A latch in each dumbbell plate hooks it to its inner neighbour. Datum: the plate's inner face on its axis; Z outward, angles from +X.

- It turns 14 degrees on a 14 mm pivot, in a gap from Z 7.6 to 10.5.
- At 60 degrees it is clear of the neighbour's rail; at 74 degrees it stands over a ledge of 46.7 mm radius, in a notch out to 59.6 mm. The rail's face is at Z 6.
- The ledge pushes outward with up to 900 N.
- A 2 g button takes the lever's tip from 80.4 to 84.8 mm radius, in a socket 10 x 2.5 mm, and moves from 24.5 to 38.5 degrees.
- Stops lie 7.8 mm either side of the button's radius at both ends of travel.
- A spring hooks into a 3 mm eye at 65 mm radius, which moves from 228 to 242 degrees.
- Jolts must not turn it.
- 100,000 a year.

The gap allows a flat part about 2.5 mm thick, and 900 N on a small finger asks for hard steel. I stamp the lever from 2.5 mm C45 in a progressive die, bend the finger, then harden and blacken it. That leaves 0.2 mm of play on each face.

The finger is 12 mm wide and reaches 7.1 mm down, to Z 0.7, so it overlaps the rail by 5.3 mm. Its bend has an inner radius of 3.75 mm, 1.5 times the thickness.

The load's line passes 25.6 mm from the stem's section beside the finger's arm. The stem is 15.5 mm wide there, so it bends at 900 x 25.6 / 100 = 230 MPa; the finger's offset adds twist, still to be tested. The stem's edges also meet the stops.

A tail opposite the button, widened between 59 and 76 mm radius, balances the lever against jolts and holds the spring's eye. The tip is 10 mm wide, with small barbs that grip the button.

The part in OpenSCAD (millimetres):

```openscad
// Left lever. Z = 0 is its inner face, 7.8 mm out from the datum; it is drawn turned back 60 degrees from its open place.

$fn = 96;

BAND_R = 80;
OPEN = 24.5;
THROW = 14;
STEM_W = 15.5;
LEVER_T = 2.5;
PIVOT_HOLE = 14.1;
HUB_R = 13;
BEND_R = 3.75;
FINGER_ANGLE = 60;
FINGER_R = 47;
FINGER_W = 12;
FINGER_L = 7.1;
TAIL_R = [59, 76];  // the counterweight
TAIL_ANGLES = [194, 234];
TIP_W = 10;
TIP_R = 84.8;
TIP_LEAD = 0.5;
BARB = 0.15;  // on both edges of the tip; they bite into the button
BARB_AT = 2.5;
LEVER_EDGE = -BEND_R - LEVER_T - 2;
DEAD_ANGLE = 235;
EYE_R = 65;
EYE_D = 3;
BUTTON_FOOT = 80.4;

ARC_STEPS = 48;
eps = 0.01;

function polar(r, angle) = [r * cos(angle), r * sin(angle)];

module sector(r0, r1, a0, a1) {
    step = (a1 - a0) / ARC_STEPS;
    polygon(concat(
        [for (i = [0:ARC_STEPS]) polar(r1, a0 + i * step)],
        [for (i = [ARC_STEPS:-1:0]) polar(r0, a0 + i * step)]
    ));
}

// Rounds the inner corners, then the outer ones.
module round_corners(r) {
    offset(r = r) offset(delta = -r)
        offset(r = -r) offset(delta = r)
            children();
}

// The lever in the flat, its finger along +Y as far as finger_end. The tail balances it, so that no drop turns it.
module flat_lever(finger_end) {
    reach = FINGER_R + FINGER_W;
    stem = OPEN - FINGER_ANGLE;
    tail_end = TAIL_R[0] + 1;

    half = TIP_W / 2;
    edge = [
        [BAND_R, half],
        [TIP_R - BARB_AT, half],
        [TIP_R - BARB_AT, half + BARB],
        [TIP_R - 2 * TIP_LEAD, half],
        [TIP_R, half - TIP_LEAD]
    ];

    linear_extrude(LEVER_T)
        difference() {
            union() {
                round_corners(LEVER_T / 2) {
                    circle(HUB_R);

                    // bar
                    rotate(stem)
                        translate([-tail_end, -STEM_W / 2])
                            square([BUTTON_FOOT + tail_end, STEM_W]);

                    // tail
                    sector(TAIL_R[0], TAIL_R[1],
                           TAIL_ANGLES[0] - FINGER_ANGLE, TAIL_ANGLES[1] - FINGER_ANGLE);

                    // finger
                    polygon([
                        [FINGER_R, finger_end],
                        [FINGER_R, LEVER_EDGE],
                        polar(FINGER_R + 1, stem),
                        [reach, reach * tan(stem)],
                        [reach, finger_end]
                    ]);
                }

                // the finger stays square where it runs into the bend
                translate([FINGER_R, LEVER_EDGE])
                    square([FINGER_W, finger_end - LEVER_EDGE]);

                // tip
                rotate(stem)
                    polygon(concat(
                        [for (p = edge) [p[0], -p[1]]],
                        [for (i = [len(edge) - 1:-1:0]) edge[i]]
                    ));
            }

            // holes
            circle(d = PIVOT_HOLE);
            translate(polar(EYE_R, DEAD_ANGLE - THROW / 2 - FINGER_ANGLE))
                circle(d = EYE_D);
        }
}

// The bend and the finger below it, drawn from the side about the centre of the bend.
module bent_finger() {
    outer = BEND_R + LEVER_T;
    translate([FINGER_R, -outer, -BEND_R])
        rotate([90, 0, 90])
            linear_extrude(FINGER_W) {
                sector(BEND_R, outer, 0, 90);
                translate([BEND_R, BEND_R - FINGER_L])
                    square([LEVER_T, FINGER_L - BEND_R]);
                // overlap with the flat lever
                translate([-eps, BEND_R])
                    square([eps, LEVER_T]);
            }
}

module left_lever() {
    union() {
        flat_lever(-BEND_R - LEVER_T);
        bent_finger();
    }
}

left_lever();
```
